A fork with a test head turns on this spindle, by hand, through half a turn. Together they weigh 144 kg, and their weight acts 690 mm out from the mounting face. All lengths are from that face.

The face has a 40 mm H7 bore, 20 mm deep, and six M10 threads on a 100 mm circle. Two taper roller bearings with a 50 mm bore sit back to back, with their outer faces at 48 and 114 mm. A self-locking M50 × 1.5 nut, 11 mm thick, preloads them; it needs no keyway. A cover with a slot 59.5 mm wide lies at 32 to 34 mm, and the spindle must slide along it.

The far end, at 135.5 mm, carries a fixed lock disc on a 0.5 mm shim: four M8 screws and two 8 mm pins on a 28 mm circle. The pins go 9.5 mm in. The disc passes 100 N m. We make 60 a year.

It is a cantilever with 1.41 kN at 690 mm. At the first bearing, 48 mm out, the moment is 1.41 × 0.642 = 0.9 kN m, and the 50 mm seat sees 73 MPa. I choose 42CrMo4, which leaves plenty for knocks.

The neck is 58 mm, which leaves 0.75 mm a side in the slot. It sees about 50 MPa, and a 3 mm fillet eases it into the flange. The neck's end is the shoulder for the first bearing.

The flange is 120 mm across and 12 mm thick. A 6 mm spigot centres it, so the six screws only clamp. The hardest-loaded one sees about 2 × 0.97 / (6 × 0.05) = 6.5 kN.

Both seats, the neck and the thread are turned in one chucking, so that the bearings run true to each other. A groove 4 mm wide ends the thread. The end's four M8 threads and two reamed pin holes are drilled in a jig.

The part in OpenSCAD (millimetres):

```openscad
/* Spindle. Seats for two 32010 bearings, and M50 x 1.5 for a self-locking KM10 nut. */

$fn = 96;
eps = 0.01;

DOWEL_D = 8;
DOWEL_L = 16;
SHIM_T = 0.5;
RELIEF_W = 4;
RAIL_BED_X = -223;
SHIFT_H = 28;
SLIDE_X = RAIL_BED_X - SHIFT_H;
SLIDE_T = 20;
SPINDLE_D = 50;
SPINDLE_NECK = 58;
SPINDLE_FLANGE = 120;
SPINDLE_FLANGE_T = 12;
SPINDLE_PCD = 100;
SPIGOT = 40;
CARTRIDGE_X = -319;
CARTRIDGE_L = 66;
DISC_X = -407;
DISC_T = 6;
DISC_PCD = 28;
PITCH = 1.25;    // M8
TAP_DRILL = 6.8; // M8
CLEARANCE = 11;  // M10

SLIDE_FACE = SLIDE_X - SLIDE_T;
SEAT_Z = SLIDE_FACE - CARTRIDGE_X;
SPINDLE_L = SLIDE_FACE - DISC_X - SHIM_T; // a shim on its end sets the lock disc level with the face on the fork that it is clamped to
NUT_Z = SEAT_Z + CARTRIDGE_L;
NUT_RELIEF_D = 47.6;
SPINDLE_DOWEL_IN = DOWEL_L - DISC_T - SHIM_T;

r = SPINDLE_D / 2;
neck = SPINDLE_NECK / 2;
flange = SPINDLE_FLANGE / 2;
spigot = SPIGOT / 2 - 0.015;
relief = NUT_RELIEF_D / 2;
neck_fillet = 3;

// Height of a drill's 118 degree point.
function point_h(r) = r / tan(59);

// A blind thread, down from z = 0, with three pitches of run-out.
module tapped(m, depth) {
    core = TAP_DRILL / 2;
    drill_depth = depth + 3 * PITCH;
    rotate_extrude()
        polygon([[0, eps], [m / 2, eps], [m / 2, -depth], [core, -depth],
                 [core, -drill_depth], [0, -drill_depth - point_h(core)]]);
}

// A blind H7 hole with a 0.5 lead-in, down from z = 0, for a dowel that goes in so deep.
module dowelled(dowel_in) {
    r = DOWEL_D / 2;
    depth = dowel_in + 1;
    rotate_extrude()
        polygon([[0, eps], [r + 0.5, eps], [r + 0.5, 0], [r, -0.5],
                 [r, -depth], [0, -depth - point_h(r)]]);
}

module bolt_circle(d, count, start = 0) {
    for (k = [0 : count - 1])
        rotate([0, 0, start + 360 * k / count])
            translate([d / 2, 0, 0])
                children();
}

// The round piece about z, from its half section (radius, z).
module turned() {
    rotate_extrude($fn = 240)
        polygon(concat(
            [[0, -6], [spigot - 1, -6], [spigot, -5], [spigot, 0],
             [flange - 0.5, 0], [flange, 0.5],
             [flange, SPINDLE_FLANGE_T - 0.5], [flange - 0.5, SPINDLE_FLANGE_T]],
            [for (k = [0 : 24])
                let (a = 270 - 90 * k / 24)
                [neck + neck_fillet + neck_fillet * cos(a),
                 SPINDLE_FLANGE_T + neck_fillet + neck_fillet * sin(a)]],
            [[neck, SEAT_Z - 0.5], [neck - 0.5, SEAT_Z], [r, SEAT_Z],
             [r, NUT_Z - RELIEF_W], [relief, NUT_Z - RELIEF_W],
             [relief, NUT_Z], [r, NUT_Z],
             [r, SPINDLE_L - 1.2], [relief, SPINDLE_L], [0, SPINDLE_L]]
        ));
}

difference() {
    turned();

    // Clearance holes for the flange's screws
    translate([0, 0, -eps])
        bolt_circle(SPINDLE_PCD, 6, 90)
            cylinder(d = CLEARANCE, h = SPINDLE_FLANGE_T + 2 * eps);

    // Threads and dowel holes for the lock disc
    translate([0, 0, SPINDLE_L]) {
        bolt_circle(DISC_PCD, 4, 45)
            tapped(8, 17);
        bolt_circle(DISC_PCD, 2, 90)
            dowelled(SPINDLE_DOWEL_IN);
    }
}
```
